This part joins a gearmotor to the end of a drive case and holds a ball screw's thrust bearing in place. Take the screw's axis and the case's end face as datum. The bearing's 45 mm outer ring stands 2 mm proud, and a 25 mm lock nut reaches 10 mm out. The screw's driven end lies between 12 and 27 mm. The motor is 62 mm across, with a 40 mm pilot 2 mm long and four M5 threads on a 52 mm circle; its hollow shaft opens at the pilot's end. Thrust is 13.6 kN either way, torque 18 Nm. Guards leave 84.4 mm across. Sixty a year.

Motor, bearing and screw must share one axis, so one block carries both centring seats. At 60 a year it is milled from 6061 in two set-ups.

On the case side a 45 mm seat fits over the bearing's proud ring. It is 1.96 mm deep, 0.04 mm less than the ring stands out, so at nominal sizes the screws clamp the ring before the faces meet. But the bearing's width alone may fall short by 0.1 mm or more, which would leave the ring loose. So measure how far the ring stands out of each case, and bring the seat's depth to 0.02 to 0.07 mm less: with 35 × 45 mm shim rings where it is too deep, by milling where it is too shallow. A 35 mm bore clears the lock nut. On the motor side a recess 40 mm across and 2.5 mm deep takes the pilot.

The thickness is 15 mm. The hollow shaft then opens at 13 mm, 3 mm clear of the nut, and grips 14 mm of the screw's end. Four M6 screws hold the flange to the case at ±17 and ±34 mm, outside the motor's body, and share the thrust at 3.4 kN each. The motor's M5 screws go in from the case side, with heads sunk 7.5 mm. The outline is 62 × 84 mm.

CAD program (CadQuery, mm):

```python
"""Motor flange."""

import cadquery as cq

CLEAR = {3: 3.4, 4: 4.5, 5: 5.5, 6: 6.6, 8: 9, 10: 10.5}
SUPPORT_D = 45
SUPPORT_W = 25
SUPPORT_Z = 171
SUPPORT_SHOULDER = 35
CASE_HALF = 42
CASE_Z = (-129.5, 194)
MOTOR_PILOT = 40
MOTOR_PCD = 52
MOTOR_FLANGE_T, MOTOR_FLANGE_W, MOTOR_FLANGE_SCREWS = 15, 62, (17, 34)
MOTOR_SCREW_SINK, SUPPORT_NIP = 7.5, 0.04  # the flange is centred on the bearing's outer ring, and clamps it

result = (
    cq.Workplane("XY")
    .box(MOTOR_FLANGE_W, 2 * CASE_HALF, MOTOR_FLANGE_T, centered=(True, True, False))
    .faces("<Z").workplane(origin=(0, 0, 0))
    .cboreHole(SUPPORT_SHOULDER, SUPPORT_D + 0.02, SUPPORT_Z + SUPPORT_W - CASE_Z[1] - SUPPORT_NIP)
    .faces(">Z").workplane(origin=(0, 0, MOTOR_FLANGE_T))
    .hole(MOTOR_PILOT, 2.5)
    .faces("<Z").workplane(origin=(0, 0, 0))
    .rarray(2 * MOTOR_FLANGE_SCREWS[0], 2 * MOTOR_FLANGE_SCREWS[1], 2, 2)
    .hole(CLEAR[6])
    .faces("<Z").workplane(origin=(0, 0, 0))
    .polarArray(MOTOR_PCD / 2, 45, 360, 4)
    .cboreHole(CLEAR[5], 9.5, MOTOR_SCREW_SINK)
)
```
